- Leads a robot's cables from the back of its pedestal up and over to a swivel on the shoulder axis.
- Positions: x rearward from the shoulder axis, heights above the table.
- Pedestal's rear face at x 100: M5 threads at y ±42, heights 216 and 230; 4 mm dowels at y ±31, height 223; cable opening 40 mm wide, up to height 241; a panel covers the face below height 208, and from 237 to 252 the face belongs to a separate top plate.
- Swivel: M36 x 1.5 stub, 9 mm long, with a 41 mm hexagon that seats at height 453, exactly on the axis.
- The arm sweeps a radius of 88 mm up to height 329.
- A 24 mm cable bundle with plugs is threaded through by hand, and again at repairs.
- Load: about 10 N sideways from the swinging cable tube.
- Indoor workshop. 800 needed yearly.

The load is small; the work is to enclose a curved cable path and hold the swivel on the axis. A hollow A356 sand casting does both in one piece. It parts on its plane of symmetry with 1.1 to 1.5° draft, and one core is held in the swivel's bore and the cable opening.

The upright's inner face stands about 101 mm from the axis, some 13 mm clear of the arm. Above it the back slopes at 35°, so the bundle turns in two bends, not one square corner. The section is a trapezoid, 52 mm wide at the back and 28 inside, 45 deep, with 4 mm walls.

Hands must reach both bends, so each has a 48 x 28 mm opening in the back, with a milled seat and four M3 threads for a lid.

The foot has 10 mm ears, spot-faced to 8 mm under the M5 screws. One dowel fits a hole, the other a slot that points at it, so scatter in their spacing cannot jam the joint.

CAD program (build123d, mm):

```python
"""Bracket."""

import math
from functools import cache
from build123d import *

Z_TOP_PLATE = 237
Z_DECK = 252
PITCH = {2.5: 0.45, 3: 0.5, 4: 0.7, 5: 0.8, 6: 1, 8: 1.25, 12: 1.75}
CLEAR = {2.5: 2.9, 3: 3.4, 4: 4.5, 5: 5.5, 6: 6.6, 8: 9}
TAP_DRILL = {2.5: 2.05, 3: 2.5, 4: 3.3, 5: 4.2, 6: 5, 8: 6.8, 12: 10.2}
COUNTERBORE = {2.5: (5, 3), 3: (6, 3.5), 4: (8, 4.5), 5: (10, 6), 6: (12, 6.5), 8: (16, 8.5)}  # diameter, depth
LEAD_IN = 0.5  # chamfer at the mouth of each seat
DOWEL_D = 4
DOWEL_DEPTH = 7
DOWEL_EDGE = 0.3
DOWEL_SLOT = dict(length=5, width=4.03, depth=6)  # it points at the other dowel, so that its dowel only clocks the piece
STOCK, DRAFT = 2, 1.5  # on castings
PRINT = 25  # length of a core print


def grid(dx, dy, x=0, y=0):
    """The four corners of a rectangle about x, y."""
    return [(x + i * dx / 2, y + j * dy / 2) for i, j in ((-1, -1), (1, -1), (1, 1), (-1, 1))]


def tan(degrees):
    return math.tan(math.radians(degrees))


PED_REAR = 100
DUCT_HALF = 20
DUCT_Z = (213, 241)
BRACKET_TOP, BRACKET_REAR, BRACKET_KNEE, BRACKET_SLOPE = 453, 146, 42, 35
BRACKET_BENDS = (75, 50)
BRACKET_DEPTH, BRACKET_OUTER, BRACKET_INNER, BRACKET_EDGE, BRACKET_WALL = 45, 52, 28, 4, 4
BRACKET_NOSE, BRACKET_NOSE_LEAN, BRACKET_NOSE_EDGE = -28, 13, 3
SHOE_HALF, SHOE_REAR, SHOE_KNEE, SHOE_HEEL, SHOE_BOTTOM, SHOE_WALL = 35, 149, 230, 131, 209, 5
EAR_HALF, EAR_T = 49, 8
BRACKET_SCREWS = grid(84, 14, 0, 223)
BRACKET_DOWELS = [(-31, 223), (31, 223)]  # they put the swivel on the shoulder axis
SWIVEL_BOSS = 9
HAND_HOLE, BRACKET_LID, BRACKET_LID_SCREWS = (48, 28, 7), (70, 42, 2), grid(61, 33)
LID_SEAT, LID_BOSS, LID_THREAD = (72, 1), (9, 11), 7  # seat: length, depth; boss: diameter, depth
LID_SEATS = [Pos(BRACKET_KNEE, 0, BRACKET_TOP) * Rot(Y=BRACKET_SLOPE) * Pos(52, 0, -LID_SEAT[1]), Pos(BRACKET_REAR - LID_SEAT[1], 0, 292) * Rot(Y=90)]
SWIVEL_THREAD = 36
UP = (Align.CENTER, Align.CENTER, Align.MIN)


def above(points, z):
    return [Pos(x, y, z) for x, y in points]


def below(points, z):
    return [Pos(x, y, z) * Rot(180, 0, 0) for x, y in points]


def turned(*outline):
    """A solid of revolution about z from (diameter, z) points."""
    with BuildPart() as solid:
        with BuildSketch(Plane.XZ):
            Polygon(*[(d / 2, z) for d, z in outline], align=None)
        revolve(axis=Axis.Z)
    return solid.part


def drill_depth(m, thread):
    return thread + 3 * PITCH[m]


def point_height(d):
    return d / 2 / tan(70)


def tapped(m, thread):
    """A blind tapped hole with its deeper core hole."""
    core, deep = TAP_DRILL[m], drill_depth(m, thread)
    return turned((0, 0), (m, 0), (m, -thread), (core, -thread), (core, -deep), (0, -deep - point_height(core)))


def plain(d, depth):
    return turned((0, 0), (d, 0), (d, -depth), (0, -depth))


def seat(d, depth):
    """A bore with a lead-in."""
    return turned((0, 0), (d + 2 * LEAD_IN, 0), (d, -LEAD_IN), (d, -depth), (0, -depth))


def dowel_hole(d=DOWEL_D):
    core, deep = DOWEL_D - 0.2, DOWEL_DEPTH + 1
    return turned((0, 0), (DOWEL_D + 2 * DOWEL_EDGE, 0), (d, -DOWEL_EDGE), (d, -DOWEL_DEPTH), (core, -DOWEL_DEPTH), (core, -deep), (0, -deep - point_height(core)))


def dowel_slot_outline(edge=0):
    with BuildSketch() as outline:
        SlotOverall(DOWEL_SLOT["length"] + 2 * edge, DOWEL_SLOT["width"] + 2 * edge)
    return outline.sketch


def dowel_slot():
    """Along x, with a lead-in."""
    with BuildPart() as slot:
        extrude(dowel_slot_outline(DOWEL_EDGE), -DOWEL_EDGE, taper=45)
        extrude(dowel_slot_outline(), -DOWEL_SLOT["depth"])
    return slot.part


def slot_under(point, locator):
    """A slot's place in a face that looks down, with x toward what locates the piece."""
    return Plane((*point, 0), x_dir=Vector(*locator) - Vector(*point), z_dir=(0, 0, -1)).location


def sink(cutter, places):
    """Takes a hole out of the piece in hand at each place."""
    add([place * cutter for place in places], mode=Mode.SUBTRACT)


def drafted(outline, half, radius=0, plane=Plane.XZ):
    """An outline in a casting's parting plane, drawn out to both sides with draft."""
    with BuildPart() as block:
        with BuildSketch(plane):
            Polygon(*outline, align=None)
        extrude(amount=half, both=True, taper=DRAFT)
        if radius:
            fillet([e for e in block.edges() if abs((e @ 0 - e @ 1).dot(plane.z_dir)) > half / 2], radius)
    return block.part


def box_outline(u, v):
    return [(u[0], v[0]), (u[1], v[0]), (u[1], v[1]), (u[0], v[1])]


def round_print(d, z0, z1):
    """A round core print along z, whose far end is a flat cone."""
    return turned((0, z0), (d, z0), (d, z1), (0, z1 + math.copysign(d / 20, z1 - z0)))


REAR_PLANE = Plane((PED_REAR, 0, 0), x_dir=(0, 1, 0), z_dir=(1, 0, 0))
BRACKET_SLOT = REAR_PLANE.location * slot_under(BRACKET_DOWELS[1], BRACKET_DOWELS[0])


def bracket_path(inset=0):
    """Corners (x, z) of the line that runs inset below the bracket's back."""
    half = math.radians(BRACKET_SLOPE / 2)
    knee = (BRACKET_KNEE - inset * math.tan(half), BRACKET_TOP - inset)
    rear = BRACKET_REAR - inset
    return [(rear, Z_DECK - 10), (rear, knee[1] - (rear - knee[0]) * tan(BRACKET_SLOPE)), knee, (BRACKET_NOSE - 10, knee[1])]


def bracket_limb(wall):
    """The bracket's trapezoid section, swept up and over to the shoulder axis."""
    side = wall / math.cos(math.atan((BRACKET_OUTER - BRACKET_INNER) / 2 / BRACKET_DEPTH))
    half = lambda depth: (BRACKET_OUTER + (BRACKET_INNER - BRACKET_OUTER) * depth / BRACKET_DEPTH) / 2 - side
    back, belly = wall, BRACKET_DEPTH - wall
    edge = [(BRACKET_REAR - back - half(back) * tan(1.1), half(back)), (BRACKET_REAR - belly + half(belly) * tan(1.1), half(belly))]
    with BuildPart() as limb:
        with BuildLine(Plane.XZ) as path:
            FilletPolyline(*bracket_path(), radius=BRACKET_BENDS)
        with BuildSketch(Plane.XY.offset(bracket_path()[0][1])) as section:
            Polygon((BRACKET_REAR - back, 0), *edge, (BRACKET_REAR - belly, 0), *[(x, -y) for x, y in edge[::-1]], align=None)
            fillet([v for v in section.vertices() if abs(v.Y) > 1], BRACKET_EDGE if not wall else 3)
        sweep(path=path.wire())
        for s in (-1, 1):  # the nose leans forward at the top, with draft to both sides
            split(bisect_by=Plane((BRACKET_NOSE + wall, 0, BRACKET_TOP), z_dir=(1, s * tan(DRAFT), tan(BRACKET_NOSE_LEAN))))
        if not wall:
            split(bisect_by=Plane.XZ)
            fillet([e for e in limb.faces().sort_by(Axis.X)[0].edges() if abs(e.center().Y) > 1], BRACKET_NOSE_EDGE)
            mirror(about=Plane.XZ)
    return limb.part


LID_BOSSES = [face * place for face in LID_SEATS for place in above(BRACKET_LID_SCREWS, 0)]


@cache
def bracket_casting():
    """The raw outside, the core's room and the core prints, in the robot's coordinates. Parted at y = 0."""
    face, front = PED_REAR - STOCK - EAR_HALF * tan(DRAFT), BRACKET_REAR - BRACKET_DEPTH - 0.5
    shoe = [(front, SHOE_BOTTOM), (SHOE_HEEL, SHOE_BOTTOM), (SHOE_REAR, SHOE_KNEE), (SHOE_REAR, Z_DECK), (front, Z_DECK)]
    hollow = [(PED_REAR + EAR_T, DUCT_Z[0]), (SHOE_HEEL - 2, DUCT_Z[0]), (SHOE_REAR - SHOE_WALL, SHOE_KNEE + 2), (SHOE_REAR - SHOE_WALL, Z_DECK - SHOE_WALL), (PED_REAR + EAR_T, Z_DECK - SHOE_WALL)]
    with BuildPart() as outside:
        add(bracket_limb(0))
        add(drafted(shoe, SHOE_HALF))
        add(drafted(box_outline((face, 2 * PED_REAR + EAR_T - face), (SHOE_BOTTOM + 0.5, Z_TOP_PLATE - 0.5)), EAR_HALF))
        add(drafted(box_outline((-24.5, 24.5), (BRACKET_TOP - 3, BRACKET_TOP + STOCK)), 21.5))  # pad for the swivel
        for seat_face in LID_SEATS:
            pad = [(seat_face * Pos(x, 0, z)).position for x, z in box_outline((-BRACKET_LID[0] / 2, BRACKET_LID[0] / 2), (-1, LID_SEAT[1] + STOCK))]
            add(drafted([(p.X, p.Z) for p in pad], BRACKET_LID[1] / 2))
    with BuildPart() as room:
        add(bracket_limb(BRACKET_WALL))
        with Locations((BRACKET_NOSE, 0, BRACKET_TOP)):
            Box(2 * (25 - BRACKET_NOSE), BRACKET_OUTER, 2 * SWIVEL_BOSS, mode=Mode.SUBTRACT)
        sink(plain(*LID_BOSS), LID_BOSSES)
        add(drafted(hollow, SHOE_HALF - SHOE_WALL - 1, 3))
    with BuildPart() as prints:
        add(round_print(SWIVEL_THREAD - 3 * STOCK, BRACKET_TOP - SWIVEL_BOSS - 4, BRACKET_TOP + PRINT))
        add(drafted(box_outline((PED_REAR - PRINT, PED_REAR + EAR_T + 6), (DUCT_Z[0] + 0.5, DUCT_Z[1] + 3)), DUCT_HALF))
    return outside.part, room.part, prints.part


def hand_hole():
    with BuildSketch() as hole:
        RectangleRounded(*HAND_HOLE)
    return hole.sketch


outside, room, prints = bracket_casting()
rear = REAR_PLANE.location
with BuildPart() as bracket:
    add(outside)
    add(room, mode=Mode.SUBTRACT)
    add(prints, mode=Mode.SUBTRACT)
    split(bisect_by=Plane.XY.offset(BRACKET_TOP), keep=Keep.BOTTOM)
    with Locations((PED_REAR, 0, Z_DECK)):  # mounting face
        Box(20, 3 * EAR_HALF, 2 * (Z_DECK - SHOE_BOTTOM), align=(Align.MAX, Align.CENTER, Align.MAX), mode=Mode.SUBTRACT)
    sink(seat(SWIVEL_THREAD, SWIVEL_BOSS + 2), [Pos(Z=BRACKET_TOP)])  # tapped through
    sink(plain(CLEAR[5], EAR_T + 1), [rear * p for p in above(BRACKET_SCREWS, EAR_T)])
    sink(plain(COUNTERBORE[5][0], 4), [rear * p for p in above(BRACKET_SCREWS, EAR_T + 4)])  # spot faces
    sink(dowel_hole(), [rear * p for p in below(BRACKET_DOWELS[:1], 0)])
    sink(dowel_slot(), [BRACKET_SLOT])
    for face in LID_SEATS:
        with Locations(face):
            Box(LID_SEAT[0], 2 * BRACKET_OUTER, LID_SEAT[1] + 2 * STOCK, align=UP, mode=Mode.SUBTRACT)
        extrude(face * hand_hole(), -LID_BOSS[1] - 1, mode=Mode.SUBTRACT)
    sink(tapped(3, LID_THREAD), LID_BOSSES)

result = bracket.part
```
